Farmers lift the full tank out of the drone and set it on the ground. At the moment it would land on its valve. Two feet per tank, 40,000 a year.

Datum: the outlet's centre on the tank's flat underside. The tank is blown HDPE with thin walls. The valve reaches 29 mm down. The flat floor runs to about 114 mm left and right, at least 60 mm aft and 95 mm forward; its front corners are cut off, from 89 mm out at the front edge to 70 mm forward at the sides. In the drone a sensor head, 24 mm across, stands close under the floor, 40 mm to the left and 60 mm forward. A plate lies 56 mm below the floor.

The full tank weighs 21.4 kg, with its centre of mass about 14 mm forward of the outlet and 240 mm above the floor; allow 210 N on each foot when it is dropped the last bit. The feet must hold no liquid, need no hole in the tank, and stand pesticide.

No holes in a thin HDPE tank means welding, and a sound weld needs the same plastic: HDPE. It stands the chemicals too.

Each foot is a hollow cup, closed at the sole and welded by its rim, so no liquid gets in. Centred 82 mm to the side of the outlet, it is 34 mm high and keeps the valve 5 mm off the ground. In the drone it ends 22 mm above the plate.

The rim is 48 x 123 mm, long side fore and aft. It spreads the load over the thin floor, stays on the flat part, and passes the sensor with 6 mm to spare. The sides lean 12 degrees to a smaller sole, with a 6 mm radius that slides over rough ground. Walls are 2.5 mm throughout, so the cup cools evenly. A drop of 210 N is light work for them.

The rim reaches 48 mm aft of the outlet but 75 mm forward, to keep the full tank upright in a field. With 48 mm both ways, the flat of the soles would end 36 mm forward of the outlet, only 22 mm ahead of the centre of mass, which stands 275 mm above the ground: a forward slope of about 5 degrees would tip it over. The longer soles are flat to 63 mm forward, 49 mm ahead of the centre of mass, which gives 10 degrees both forward and back. The rim's rounded outer corner still lies about 9 mm inside the cut corner of the flat floor. So long a rim runs past the sensor, and a width of 56 mm would leave only 2 mm between them; hence the 48 mm. Both long sides are alike, so one foot serves left and right.

The part in FreeCAD (millimetres):

```python
"""Tank foot. A cup, welded by its rim under the tank's flat floor, so that no liquid stays in it.

Origin: in the rim's plane, 82 mm to the side of the outlet's centre; y forward, z up.
"""

import math

import FreeCAD as App
import Part
from FreeCAD import Vector

TANK_WALL = 2.5
TANK_FOOT = (-24, 24, -48, 75)  # the rim's sides, back and front; it reaches forward, where the full tank would tip first
FOOT_HIGH = 34


def tan(degrees):
    return math.tan(math.radians(degrees))


def inset(oblong, by):
    """The oblong (x0, x1, y0, y1, radius) moved inward."""
    x0, x1, y0, y1, r = oblong
    return x0 + by, x1 - by, y0 + by, y1 - by, r - by


def outline(oblong, z):
    """A wire round the oblong (x0, x1, y0, y1, radius) at z."""
    x0, x1, y0, y1, r = oblong
    up = Vector(0, 0, 1)
    return Part.Wire([
        Part.makeLine(Vector(x0 + r, y0, z), Vector(x1 - r, y0, z)),
        Part.makeCircle(r, Vector(x1 - r, y0 + r, z), up, 270, 360),
        Part.makeLine(Vector(x1, y0 + r, z), Vector(x1, y1 - r, z)),
        Part.makeCircle(r, Vector(x1 - r, y1 - r, z), up, 0, 90),
        Part.makeLine(Vector(x1 - r, y1, z), Vector(x0 + r, y1, z)),
        Part.makeCircle(r, Vector(x0 + r, y1 - r, z), up, 90, 180),
        Part.makeLine(Vector(x0, y1 - r, z), Vector(x0, y0 + r, z)),
        Part.makeCircle(r, Vector(x0 + r, y0 + r, z), up, 180, 270),
    ])


def prism(oblong, z0, z1, draft):
    """The outline at z0, narrowing by the draft toward z1."""
    narrow = inset(oblong, abs(z1 - z0) * tan(draft))
    return Part.makeLoft([outline(oblong, z0), outline(narrow, z1)], True, True)


def edges_at(shape, z):
    """The edges that lie level at z."""
    return [e for e in shape.Edges if abs(e.CenterOfMass.z - z) < 0.01]


rim = (*TANK_FOOT, 16)

foot = prism(rim, 0, -FOOT_HIGH, 12)
foot = foot.makeFillet(6, edges_at(foot, -FOOT_HIGH))

room = prism(inset(rim, TANK_WALL), 0, TANK_WALL - FOOT_HIGH, 12)
room = room.makeFillet(6 - TANK_WALL, edges_at(room, TANK_WALL - FOOT_HIGH))

result = foot.cut(room)
Part.show(result)
```
